- The moving beam of a vertical slide, 720 mm between its end plates and under 3 kg.
- Datum: centre of the lower end. x up, z towards the rack, y towards the rack's back.
- Two 15 mm rails, 710 long, seated at y = ±28.5 and centred on z = 0. M4 screws every 60 mm from x = 27.
- Rack, 17 mm square, on the face z = 30 with its back at y = 28.2. M5 screws at y = 21.7, every 125 mm from x = 27; a 6 mm pin at x = 683 takes thrust along the ram.
- End plates: M6 at y = ±21.5, z = ±17.5; 4 mm pins at y = ±23.
- A 12 mm shaft turns on the axis. Its middle bush grips a 20 mm bore by O-rings.
- The drive pushes the rack with 950 N along x, 370 N along y and 340 N along z.
- Rails and rack must be parallel. 300 a year.

A solid 60 mm square bar would weigh 7.0 kg, so the ram is hollow. With a bore, two long chambers and threads wanted all along it, an extruded section of our own suits best; the die forms nearly everything and the ram comes to about 2.2 kg.

Material stays where screws go. Ribs 8 mm high back the rail screws, the corner under the rack is solid, and four open ports take the M6 end screws without deep drilling.

An extrusion isn't straight enough for guides. The rail seats are milled 1.5 mm deep with a shoulder along the edge nearer the rack, and the rack's seat is milled in the same set-up, which makes them parallel. A 2 mm lip behind the rack takes the 370 N.

The pin sits in a cross slot, so it holds the rack along the ram and leaves the lip to locate it sideways. The bore has a lead-in at the head for the O-rings.

CAD program (CadQuery, mm):

```python
"""Ram."""

import math
import cadquery as cq

LEAD_IN = 0.5  # chamfer at the bore's mouth
PRESS = 0.02  # interference of a press fit
METRIC = {4: (0.7, 3.3), 5: (0.8, 4.2), 6: (1, 5)}  # pitch, core
RUN_OUT = 3  # pitches drilled beyond a blind thread
DRILL_POINT = 140
DOWEL_D = 4
DOWEL_IN = 9
WAY = {"+X": (1, 0, 0), "-X": (-1, 0, 0), "+Y": (0, 1, 0), "-Y": (0, -1, 0), "+Z": (0, 0, 1), "-Z": (0, 0, -1)}
SIDES = (-1, 1)


def corners(across, high):
    return [(a * across / 2, b * high / 2) for b in SIDES for a in SIDES]


RAM_L, RAM_W, RAM_R = 720, 60, 1.5
RAM_FOOT_X = -398
RAM_WALL, RAM_BORE, RAM_BLEND = 2, 20, 0.5
FLUTES, FLUTE_W, FLUTE_DEPTH = (7.5, 0, -7.5, -15), 4, 0.5
FACE_LINES, FLANK_LINES, LINE_W, LINE_DEPTH = (-22.5, -27), (-22.5, -15, 15, 22.5), 1.4, 0.5
RAIL_SEAT_DEPTH, RAIL_SEAT_W = 1.5, 16  # each rail is pushed against the edge of its seat nearer the rack
RAIL_SEAT_Y = RAM_W / 2 - RAIL_SEAT_DEPTH
RACK_LIP = 2  # the lip backs the whole rack against the mesh
RIB_Y, RAIL_RIB = 17.5, 8  # the ribs that the rail screws are tapped into
PORT_Y, PORT_Z, PORT_BOSS, PORT_NECK, PORT_OPEN, PORT_THREAD = 21.5, 17.5, 11, 8, 60, 19  # open screw ports
PORTS = corners(2 * PORT_Y, 2 * PORT_Z)
RAM_DOWELS = [(s * 23, 0) for s in SIDES]  # drilled into the rail ribs
RAM_HOLES = [
    ("reamed", DOWEL_D - PRESS, face, [(x, y, z) for y, z in RAM_DOWELS], DOWEL_IN + 1)
    for face, x in (("-X", 0), ("+X", RAM_L))
]
MODULE, RACK_PITCH = 1.5, 5
PINION_TEETH = 16
PINION_R = PINION_TEETH * RACK_PITCH / (2 * math.pi)
RACK_L, RACK_W = 717, 17
RACK_HOLE_Y = 9
RACK_FIRST = 24
RACK_STEP = 125
RACK_THREAD = 12.5
RACK_PIN_D, RACK_PIN_END = 6, 37
PIN_SLOT_DEPTH, PIN_FLOAT = 11, 0.3  # a dowel in a cross slot holds along the ram only
RACK_SCREWS = [RACK_FIRST + RACK_STEP * k for k in range(6)]
RACK_SCREW_Y, RACK_BACK_Y = PINION_R + RACK_HOLE_Y, PINION_R - MODULE + RACK_W
RACK_THREADS = ("tapped", 5, "+Z", [(RAM_L - RACK_L + x, RACK_SCREW_Y, RAM_W / 2) for x in RACK_SCREWS], RACK_THREAD)
RAIL_W = 15
RAIL_X = -41
RAIL_STEP = 60
RAIL_COUNT = 12
RAIL_THREAD = 7.5
RAIL_SCREWS = [RAIL_X + RAIL_STEP * (k - (RAIL_COUNT - 1) / 2) for k in range(RAIL_COUNT)]
RAIL_THREADS = [
    ("tapped", 4, face, [(x - RAM_FOOT_X, s * RAIL_SEAT_Y, 0) for x in RAIL_SCREWS], RAIL_THREAD)
    for face, s in (("-Y", -1), ("+Y", 1))
]


def facing(face, point):
    """A place whose z looks the given way."""
    return cq.Plane(origin=point, xDir=(0, 1, 0) if face[1] == "X" else (1, 0, 0), normal=WAY[face]).location


def blind_holes(kind, size, face, points, depth):
    """The solids of a pattern of blind holes, each with its drill point."""
    r = size / 2
    if kind == "reamed":
        mouth = [(0, 0), (r + 0.3, 0), (r, -0.3)]
        core_r, drilled = (round(size) - 0.2) / 2, depth + 1
    else:
        pitch, core = METRIC[size]
        mouth = [(0, 0), (r, 0)]
        core_r, drilled = core / 2, depth + RUN_OUT * pitch
    tip = drilled + core_r / math.tan(math.radians(DRILL_POINT / 2))
    outline = mouth + [(r, -depth), (core_r, -depth), (core_r, -drilled), (0, -tip)]
    hole = cq.Workplane("XZ").polyline(outline).close().revolve(360, (0, 0, 0), (0, 1, 0)).val()
    return [hole.moved(facing(face, point)) for point in points]


def at(x, y, angle=0):
    return cq.Location((x, y, 0), (0, 0, 1), angle)


half = RAM_W / 2
turns = (at(0, 0), at(0, 0, 180))


def ram_chambers():
    """The hollows of the section, with the open screw ports."""
    ports = [turn * at(PORT_Y, s * PORT_Z) for turn in turns for s in SIDES]
    a = math.radians(PORT_OPEN / 2)
    mouth_x, mouth_y = PORT_BOSS * math.cos(a), PORT_BOSS * math.sin(a)
    wall_y = RAIL_SEAT_Y - RAM_WALL
    return (
        cq.Sketch()
        .rect(RAM_W - 2 * RAM_WALL, RAM_W - 2 * RAM_WALL)
        .circle(RAM_BORE / 2 + RAM_WALL, mode="s")
        .rect(RAM_W, RAM_WALL, mode="s")
        .push([(s * (RIB_Y + half / 2), 0) for s in SIDES])
        .rect(half, RAIL_RIB, mode="s")
        .reset()
        .push([(s * (wall_y + half / 2), 0) for s in SIDES])
        .rect(half, 2 * PORT_Z, mode="s")
        .reset()
        # the corner under the rack is solid
        .push([(PORT_Y - PORT_BOSS / 2 + half / 2, half)])
        .rect(half, 2 * (half - PORT_Z), mode="s")
        .reset()
        .push(ports)
        .circle(PORT_BOSS / 2, mode="s")
        .reset()
        .push([port * at(half / 2, 0) for port in ports])
        .rect(half, PORT_NECK, mode="s")
        .reset()
        .push(ports)
        .circle(METRIC[6][1] / 2)
        .polygon([(0, 0), (-mouth_x, mouth_y), (-mouth_x, -mouth_y), (0, 0)])
        .reset()
        .clean()
        .vertices()
        .fillet(RAM_BLEND)
        .reset()
    )


def grooves(places, wide, deep):
    """Tapered grooves along the ram."""
    outline = [(wide / 2, 0), (-wide / 2, 0), (deep / 2 - wide / 2, -deep), (wide / 2 - deep / 2, -deep), (wide / 2, 0)]
    section = cq.Sketch().push(places).polygon(outline).reset()
    return cq.Workplane("YZ").placeSketch(section).extrude(RAM_L)


flutes = [turn * at(y, half) for turn in turns for y in FLUTES]
lines = [turn * at(y, half) for turn in turns for y in FACE_LINES]
lines += [turn * at(half, z, -90) for turn in turns for z in FLANK_LINES]

ram = (
    cq.Workplane("YZ")
    .polyline(
        [
            (-half, -half),
            (half, -half),
            (half, half + RACK_LIP),
            (RACK_BACK_Y, half + RACK_LIP),
            (RACK_BACK_Y, half),
            (-half, half),
        ]
    )
    .close()
    .extrude(RAM_L)
    .edges("|X and (<Y or <Z)")
    .fillet(RAM_R)
    .edges("|X and >Z and >Y")
    .fillet(RAM_BLEND)
)
ram = ram.cut(cq.Workplane("YZ").placeSketch(ram_chambers()).extrude(RAM_L))

# lead-in for the O-rings
bore = (
    cq.Workplane("XY")
    .polyline(
        [
            (0, 0),
            (RAM_L, 0),
            (RAM_L, RAM_BORE / 2 + LEAD_IN),
            (RAM_L - LEAD_IN, RAM_BORE / 2),
            (0, RAM_BORE / 2),
        ]
    )
    .close()
    .revolve(360, (0, 0, 0), (1, 0, 0))
)
ram = ram.cut(bore)
ram = ram.cut(grooves(flutes, FLUTE_W, FLUTE_DEPTH)).cut(grooves(lines, LINE_W, LINE_DEPTH))

# the milled seats
rail_seats = (
    cq.Workplane("YZ")
    .pushPoints([(s * half, RAIL_W / 2 - RAIL_SEAT_W / 2) for s in SIDES])
    .rect(2 * RAIL_SEAT_DEPTH, RAIL_SEAT_W)
    .extrude(RAM_L)
)
ram = ram.cut(rail_seats)

rack_pin_slot = (
    cq.Workplane("XY", origin=(RAM_L - RACK_PIN_END, RACK_SCREW_Y, half))
    .slot2D(2 * PIN_FLOAT + RACK_PIN_D + PRESS, RACK_PIN_D + PRESS, 90)
    .extrude(-PIN_SLOT_DEPTH)
)
ram = ram.cut(rack_pin_slot)

# end plate screws
for x, depth in ((0, PORT_THREAD), (RAM_L, -PORT_THREAD)):
    ram = ram.cut(cq.Workplane("YZ", origin=(x, 0, 0)).pushPoints(PORTS).circle(6 / 2).extrude(depth))

for holes in [*RAM_HOLES, RACK_THREADS, *RAIL_THREADS]:
    ram = ram.cut(cq.Workplane(obj=cq.Compound.makeCompound(blind_holes(*holes))))

result = ram
```
